This is the left side member of a treadmill's frame. Distances run left from the centre plane (x), ahead from the rear end (y) and up from the floor (z).

- Three cross tubes, 60 wide and 40 high, end at x 364, underside z 20.5, at y 190, 730 and 1,270.
- Deck supports and the upright's plate end at x 369.
- A 4 mm end cap, which takes the belt's pull, stands across the rear end from y 0 to 4.
- The 25 mm rear shaft passes through at z 144, and slides from y 45 to 75.
- M10 feet: x 318, y 260 and 1,480.
- Footboard and skirt lie on top at z 175.5: M4 at x 422, y 105 and every 350 to 1,505.
- Covers lie under it at z 16.5: M4 at x 348, y 145, 400, 900, 1,420; and x 318, y 300, 650, 1,100, 1,530.
- The rear cover slopes from y 0, z 133 to y 115, z 15. The front corner starts at y 1,548.

Load: 2.7 kN midway between the feet. 20 a year.

Footboard outside, feet and cross tubes inside: that asks for a Z. One sheet of 4 mm S235 is laser cut and bent twice, then welded into the frame and powder coated.

The web stands at x 369, where deck supports and upright weld on flat. The upper flange runs out to 432 under the footboard. The lower one runs in to 300, past the feet, and the cross tubes stand on it.

Between the feet 2.7 kN gives 824 N m. On about 55 cm³ that is 15 MPa, so bending between the feet doesn't set the thickness. Threads do: 4 mm takes M4 screws directly, with over five turns.

At the feet the lower flange alone would be too weak. Each foot bears 1.35 kN, 47 from the bend: 63 N m. Spread at 45° from a nut 17 wide, that falls on 111 mm of flange, or 296 mm³, and gives 214 MPa. S235 yields at 235, so only 1.1 would be left where 1.5 is usual, and the treadmill's own weight comes on top. So the frame's designer is asked for two ribs at each foot, 4 thick and 40 high, 15 behind and 15 ahead of the foot's centre, that run across to the right side member. They are welded to both lower flanges and to both webs, or to the uprights' plates where those cover the webs. That makes them 738 long at the rear feet, with 5 cut off their lower corners to clear the bends, and 722 at the front feet. Ribs that ended short, on this flange, would only hand the moment on to the web, which at the rear foot is bare 4 mm sheet. Run across, they carry the moment themselves: 1.35 kN, 51 from the web, makes 69 N m, and on the pair's 2,133 mm³ that is 32 MPa. One rib could bear that too, but the foot would push 13 to one side of its face: 18 N m on 43 mm of flange, or 153 MPa. Between two ribs it is half. They stand no higher than the cross tubes, and clear of this flange's holes. Without them the frame mustn't be loaded.

The rear shaft has a slot 25.4 high with 30 of travel. The lower rear corner is cut away along the cover's slope, and the lower flange starts at y 130. The member runs from the end cap at y 4 to y 1,546, 2 short of the corner.

The model, in FreeCAD:

```python
"""Left frame side. Here x runs to the right, so the member lies at negative x."""

import math

import FreeCAD as App
import Part
from FreeCAD import Vector

RIGHT = Vector(1, 0, 0)
AHEAD = Vector(0, 1, 0)
UP = Vector(0, 0, 1)
SIDES = (1, -1)  # right, left
CLEAR = {3: 3.4, 4: 4.5, 5: 5.5, 6: 6.6, 8: 9, 10: 11, 12: 13.5}  # ISO 273, medium
HALF_W, INNER_X, PANEL_T, DECK_Z, SKIRT_Z = 440, 365, 4, 180, 15
WEB_X = INNER_X + PANEL_T
BAND = 47
KNEE_Y = 1548
COVER_T = 1.5
FOOTBOARD_T = 3
FOOTBOARD_SCREW_X = 422
FOOTBOARD_SCREW_YS = [105 + 350 * k for k in range(5)]
UNDERCUT = 115
CAP_T = 4
BAND_Z = DECK_Z - BAND
FRAME_T = 4
FRAME_IN = 300
FRAME_OUT = 432
CHEEK_Z = 26
FRAME_TOP, FRAME_LOW = DECK_Z - FOOTBOARD_T - COVER_T, SKIRT_Z + COVER_T + FRAME_T
FOOT_X, FOOT_YS, SKIRT_SCREW_X, SKIRT_SCREW_YS, REAR_SCREW_Y = 318, (260, 1480), 348, (400, 900, 1420), 145
PAN_SCREW_YS = (300, 650, 1100, 1530)
BELT_T = 2
BELT_Z = 176
ROLLER_YS = (60, 1660)
ROLLER_D = 60
SHAFT_D = 25
TAKE_UP = 30
ROLLER_Z = BELT_Z - BELT_T - ROLLER_D / 2


def on(points, z):
    return [Vector(x, y, z) for x, y in points]


def drill(d, depth, places):
    """Holes that enter at each place, against z."""
    return [Part.makeCylinder(d / 2, depth, place - UP * depth) for place in places]


def outline(corners, radii):
    """A face through square corners, each rounded by its own radius."""
    starts, mids, ends = [], [], []
    for i, (corner, r) in enumerate(zip(corners, radii)):
        back = (corners[i - 1] - corner).normalize()
        ahead = (corners[(i + 1) % len(corners)] - corner).normalize()
        starts.append(corner + back * r)
        mids.append(corner + (back + ahead) * (r * (1 - math.sqrt(0.5))))
        ends.append(corner + ahead * r)
    edges = []
    for i, r in enumerate(radii):
        if r:
            edges.append(Part.Arc(starts[i], mids[i], ends[i]).toShape())
        edges.append(Part.LineSegment(ends[i], starts[(i + 1) % len(corners)]).toShape())
    return Part.Face(Part.Wire(edges))


def slot(x, y, z, length, d):
    """A slot across x, its length between centres along y."""
    r, low, high = d / 2, y - length / 2, y + length / 2
    return Part.Face(Part.Wire([
        Part.LineSegment(Vector(x, low, z - r), Vector(x, high, z - r)).toShape(),
        Part.Arc(Vector(x, high, z - r), Vector(x, high + r, z), Vector(x, high, z + r)).toShape(),
        Part.LineSegment(Vector(x, high, z + r), Vector(x, low, z + r)).toShape(),
        Part.Arc(Vector(x, low, z + r), Vector(x, low - r, z), Vector(x, low, z - r)).toShape(),
    ]))


FOOTBOARD_SCREWS = [(FOOTBOARD_SCREW_X, y) for y in FOOTBOARD_SCREW_YS]
SKIRT_SCREWS = [(SKIRT_SCREW_X, y) for y in SKIRT_SCREW_YS]
PAN_SCREWS, FEET = [(FOOT_X, y) for y in PAN_SCREW_YS], [(side * FOOT_X, y) for side in SIDES for y in FOOT_YS]


def make_right_frame_side():
    t = FRAME_T
    section = [
        (FRAME_OUT, FRAME_TOP, 0),
        (WEB_X, FRAME_TOP, 2 * t),
        (WEB_X, FRAME_LOW, t),
        (FRAME_IN, FRAME_LOW, 0),
        (FRAME_IN, FRAME_LOW - t, 0),
        (WEB_X + t, FRAME_LOW - t, 2 * t),
        (WEB_X + t, FRAME_TOP - t, t),
        (FRAME_OUT, FRAME_TOP - t, 0),
    ]
    profile = outline([Vector(x, CAP_T, z) for x, z, r in section], [r for x, z, r in section])
    frame = profile.extrude(AHEAD * (KNEE_Y - 2 - CAP_T))

    undercut = [(0, BAND_Z + 2), (18, BAND_Z + 2), (18, BAND_Z - 11), (UNDERCUT - 5, CHEEK_Z + 2), (UNDERCUT + 15, CHEEK_Z + 2), (UNDERCUT + 15, 0), (0, 0)]
    wire = Part.makePolygon([Vector(0, y, z) for y, z in undercut + undercut[:1]])
    frame = frame.cut(Part.Face(wire).extrude(RIGHT * HALF_W))

    frame = frame.cut(slot(WEB_X, ROLLER_YS[0], ROLLER_Z, TAKE_UP, SHAFT_D + 0.4).extrude(RIGHT * t))

    holes = drill(4, t, on(FOOTBOARD_SCREWS, FRAME_TOP) + on([*SKIRT_SCREWS, *PAN_SCREWS, (SKIRT_SCREW_X, REAR_SCREW_Y)], FRAME_LOW))
    holes += drill(CLEAR[10], t, on(FEET[:2], FRAME_LOW))  # the frame still needs its cross ribs, 15 behind and ahead of each foot
    return frame.cut(holes).removeSplitter()


part = make_right_frame_side()

result = part.mirror(Vector(0, 0, 0), RIGHT)
Part.show(result)
```
